Live 230 V parts of a fan control sit in a metal tray that is open at the top and at one side, and this cover must close both and come off with a screwdriver. With the middle of the tray's underside as datum, in mm, its side walls have outer faces at y ±73.33, are 1.5 thick, end at x 73.33 and z 66.96, and have M4 threads at x 0, z 60; the wall at x -75 rises to z 68.33 and carries a mains inlet whose flange reaches z 63.75, a knob on the +y side reaches z 50, and two mounting tabs, 1.5 thick, run out flat under the open side. A warning label 101 x 86 goes on top, the outside is wiped with alcohol, and the yearly need is 1,500.

Two openings at right angles can be closed by one folded sheet: a top, two skirts and a long wall. I make it from 304, 1.52 mm thick, laser-cut and bent, so there are no welds to clean and no coating for alcohol to attack.

The cover is 150 mm square outside. This leaves 0.15 mm between each skirt and the tray, and a flat top for the label. The skirts are 17 mm deep: they overlap the tray's walls by 14 mm, take the screws in 4.5 mm holes and end 3 mm above the knob. The inlet side has no skirt, because one of that depth would run into the inlet's flange.

At its bend the long wall is only 143.4 mm wide, to leave the corners free for folding. That width would just miss the ends of the tray's side walls, so below the bend it widens to 150 mm and overlaps them. It stops 0.5 mm above the mounting tabs.

The model, in FreeCAD:

```python
"""Control lid. Its top lies on z = 0, which is 70 above the tray's underside; x and y are the tray's."""

import FreeCAD as App
import Part
from FreeCAD import Vector

THICK = 1.52
M4_CLEAR = 4.5
SEAM = 0.25  # between flanges that meet
BOX = 150
BOX_H = 70
SKIRT = 17
LID_SCREW_Z = 60
FAR = Vector(0, 1, 0)


def rounded(box, radius, *middles):
    """Box with the edges that have these midpoints rounded."""
    edges = [e for e in box.Edges if any(e.CenterOfMass.distanceToPoint(m) < 1e-4 for m in middles)]
    return box.makeFillet(radius, edges)


x, low, corner = BOX / 2, THICK + 2 * SEAM - BOX_H, 2 * THICK + SEAM

# top with a skirt on either side
length = BOX - corner
mid = -corner / 2
inside = x - THICK
outer = rounded(
    Part.makeBox(length, BOX, SKIRT, Vector(-x, -x, -SKIRT)),
    2 * THICK,
    Vector(mid, -x, 0),
    Vector(mid, x, 0),
)
inner = rounded(
    Part.makeBox(length, 2 * inside, SKIRT - THICK, Vector(-x, -inside, -SKIRT)),
    THICK,
    Vector(mid, -inside, -THICK),
    Vector(mid, inside, -THICK),
)
skirts = outer.cut(inner)

# top bent down into the end wall
half = x - corner
outer = rounded(
    Part.makeBox(x, 2 * half, -low, Vector(0, -half, low)),
    2 * THICK,
    Vector(x, 0, 0),
)
inner = rounded(
    Part.makeBox(inside, 2 * half, -low - THICK, Vector(0, -half, low)),
    THICK,
    Vector(inside, 0, -THICK),
)
wall = outer.cut(inner)

# below its bend the wall widens to bear on the box's walls
wide = Part.makeBox(THICK, BOX, -low - corner - THICK, Vector(inside, -x, low))

lid = skirts.multiFuse([wall, wide])

# screw holes through both skirts
screws = Part.makeCylinder(M4_CLEAR / 2, BOX + 2, Vector(0, -x - 1, LID_SCREW_Z - BOX_H), FAR)
lid = lid.cut(screws).removeSplitter()

result = lid
Part.show(result)
```
